Between a robot's shoulder and elbow, this link must hold two metal end pieces in line and at a fixed angle to each other, with the arm's cables running loose inside. Each end piece has a spigot 100.5 mm across and 22 mm long, to be bonded in, and a shoulder 108 mm across; the shoulders stand 397.1 mm apart, and in each spigot two 3 mm dowels, at 0° and 180°, stand out to a radius of 51.2 mm with their centres 3 mm from the shoulder. The worst bending moment is 435 N m, the surroundings are dusty and sometimes wet, hose straps go round the outside, and 5,000 are made a year.

A straight round link can be sawn from drawn tube, which costs far less than a casting of this length. I use 6061-T6, 108 mm across to run flush with the shoulders, with a 4 mm wall, and anodise it.

Drawn tube is not true enough for a bonded joint. Both ends are therefore faced to 397.1 mm and bored to 100.6 mm, which leaves 0.05 mm of glue all round. The bore goes 23 mm deep, 1 mm past the spigot.

Two keyways at each end take the dowels. At 3.1 mm wide they fix the angle within 0.05 mm a side, and they back up the glue in twisting. They are 6 mm long and 1.6 mm deep, so the dowels clear the bottom by 0.7 mm and 2.1 mm of wall remains.

At that weakest section the stress is 435,000 × 54 / 1.62 × 10⁶ = 14.5 MPa. Strength is no concern; the large diameter is there for stiffness.

CAD program (OpenSCAD, mm):

```openscad
// Upper tube.

$fn = 96;

UPPER_ARM = 612.7;
LEAD = 0.4;  // lead-in chamfer

// joint axis to the port's end
LARGE_PORT = 94.6;
MEDIUM_PORT = 75;

UPPER_R = 54;
TUBE_WALL = 4;
TUBE_LAP = 22;
TUBE_SKIM = 0.3;
KEYWAY = 3.1;
KEYWAY_DEPTH = 1.6;
KEYWAY_LENGTH = 6;
KEYWAY_CORNER = 0.75;
SHOULDER_FLARE_LENGTH = 33;
UPPER_END_LENGTH = 13;
UPPER_TUBE = UPPER_ARM - LARGE_PORT - MEDIUM_PORT - SHOULDER_FLARE_LENGTH - UPPER_END_LENGTH;

eps = 0.01;

module keyway(width) {
    linear_extrude(KEYWAY_LENGTH + eps)
        offset(r = KEYWAY_CORNER)
            offset(delta = -KEYWAY_CORNER)
                square([width, KEYWAY], center = true);
}

module tube(radius, length) {
    inner = radius - TUBE_WALL;
    bore = inner + TUBE_SKIM;
    deep = TUBE_LAP + 1;

    difference() {
        rotate_extrude($fn = 360)
            polygon([
                [bore, length - LEAD],
                [bore + LEAD, length],
                [radius, length],
                [radius, 0],
                [bore + LEAD, 0],
                [bore, LEAD],
                [bore, deep],
                [inner, deep],
                [inner, length - deep],
                [bore, length - deep]
            ]);
        for (z = [-eps, length - KEYWAY_LENGTH])
            translate([0, 0, z])
                keyway(2 * (bore + KEYWAY_DEPTH));
    }
}

tube(UPPER_R, UPPER_TUBE);
```
